Where a servo's lead leaves its case, a small piece must grip the three wires, each 1.3 mm thick and lying side by side, so that a tug never reaches their soldered ends, and must keep them from kinking at the wall. It sits in a notch 5.6 mm wide and 3.6 mm high through a 1.2 mm wall, which a lid closes from below; behind the wall there is a space 7.4 mm wide, 5.2 mm high and 1.5 mm deep, as far as the edge of the circuit board, centred on the notch, and outside it may stand out 6.8 mm at most. Use is dry and dusty, at 100,000 a year.

The closing lid can do the gripping, so no clamp is needed. The neck is 4.1 mm high in a 3.6 mm notch, and the 0.5 mm of squeeze closes the slot, 3.9 x 1.3 mm, on the wires. That calls for a soft material; TPE can be injection moulded in short cycles.

A flange of 7 x 4.8 x 1 mm behind the wall is larger than the notch and takes the pull. Outside, the nose starts at 6.8 x 4.2 mm, so it cannot slip inward either. It tapers to 5.6 x 2.8 mm over 5.2 mm, getting softer toward the tip, so that the lead bends in a curve.

The mould parts on the middle plane, a slide cores the slot, and the gate is on the flange, where it is hidden.

The model, in CadQuery:

```python
"""Strain relief. Along +x, from the outside of the end wall."""

import cadquery as cq

WALL = 1.2
WIRE_D = 1.3
RELIEF_NECK, RELIEF_ROOT, RELIEF_TIP, RELIEF_FLANGE = (5.6, 3.6), (6.8, 4.2), (5.6, 2.8), (7, 4.8)  # strain relief: wide, high
RELIEF_NOSE_L, RELIEF_FLANGE_T, RELIEF_R = 5.2, 1, 0.5
RELIEF_SQUEEZE = 0.5  # closing the case squeezes the neck by this much, and it grips the lead

root = cq.Sketch().rect(*RELIEF_ROOT).vertices().fillet(RELIEF_R).reset()
tip = cq.Sketch().rect(*RELIEF_TIP).vertices().fillet(RELIEF_R).reset()
nose = (
    cq.Workplane("YZ")
    .placeSketch(root, tip.moved(cq.Location(cq.Vector(0, 0, RELIEF_NOSE_L))))
    .loft()
)
neck = (
    cq.Workplane("YZ")
    .rect(RELIEF_NECK[0], RELIEF_NECK[1] + RELIEF_SQUEEZE)
    .extrude(-WALL)
)
flange = (
    cq.Workplane("YZ", origin=(-WALL, 0, 0))
    .rect(*RELIEF_FLANGE)
    .extrude(-RELIEF_FLANGE_T)
    .edges("|X")
    .fillet(RELIEF_R)
)
lead = (
    cq.Workplane("YZ")
    .slot2D(3 * WIRE_D, WIRE_D)
    .extrude(RELIEF_NOSE_L, both=True)
)

result = nose.union(neck).union(flange).cut(lead)
```
